Two long beams stiffen the deck of a 16 t lift cart, one near each long edge. Datum: the deck's middle, x along the deck, y across, and the underside of the top plate.

- It is welded under the top plate, between end skirts 3,329 apart and 180 deep, and must not show below them.
- Cross beams butt against its inner side.
- When the deck is down, posts stand up to y 912; when it is propped, a prop stands from y 1,005.
- Worst load: the deck on its props, one at the middle of each beam, with 45 kN spread over each half of the beam.
- One beam also carries two 6 mm cables inside. They pass the inner side at x 960 and 1,400, one at each, and the outer side together at x -1,550, 50 below the plate, in grommets for 25 mm holes.
- 24 a year, painted.

On its props the deck hangs over from the middle, and this beam bends most there: 45 kN x 0.83 m = 37 kN m. Between posts and props there is 93 of width, so the section has to be narrow and deep. I use S355 hollow section, 80 x 180 with a 12 wall, at y 960. It clears the posts by 8 and the props by 5, and fills the skirts' depth. Alone it would see about 185 MPa; the top plate welded to it brings that down.

A hollow section also makes the cables' duct. Three 25 mm holes let them in and out, two inward and one outward, well away from the middle, where bending is small. Both beams get the holes, so there is one part to saw.

The end skirts close its ends when welded, and the hot air leaves by the 25 mm holes. A 5 mm hole in the underside drains what water gets in by them.

CAD program (CadQuery, mm):

```python
"""Deck beam, drawn about its own middle, which lies at y 960 and 90 below the top plate; z is up. The beam at +y carries the cables, and its inner side is at -y."""

import cadquery as cq

VENT = 5  # drain in the underside
DECK_L = 3353
DECK_T = 20
DECK_EDGE = 200
SKIRT_T = 12
SKIRT_H = DECK_EDGE - DECK_T
DECK_BEAM_W = 80
DECK_BEAM_WALL = 12
STATION_DOWN = 50
STATION_X = -1550
DECK_GROMMET, DECK_GROMMET_X = 25, (960, 1400)


def hollow(width, height, wall, length):
    """A length of rectangular hollow section along X."""
    bore = cq.Workplane("XY").box(length, width - 2 * wall, height - 2 * wall).edges("|X").fillet(wall)
    return cq.Workplane("XY").box(length, width, height).edges("|X").fillet(2 * wall).cut(bore)


def vented(width, height, wall, length):
    """A hollow section that the welds close at both ends."""
    vent = cq.Workplane("XY", origin=(0, 0, -height / 2)).circle(VENT / 2).extrude(wall)
    return hollow(width, height, wall, length).cut(vent)


DECK_BEAM_HOLES = [((x, s * DECK_BEAM_W / 2, SKIRT_H / 2 - STATION_DOWN), s) for x, s in ((DECK_GROMMET_X[0], -1), (STATION_X, 1), (DECK_GROMMET_X[1], -1))]

beam = vented(DECK_BEAM_W, SKIRT_H, DECK_BEAM_WALL, DECK_L - 2 * SKIRT_T)
for p, s in DECK_BEAM_HOLES:
    beam = beam.cut(cq.Workplane("XZ", origin=p).circle(DECK_GROMMET / 2).extrude(s * DECK_BEAM_WALL))

result = beam
```
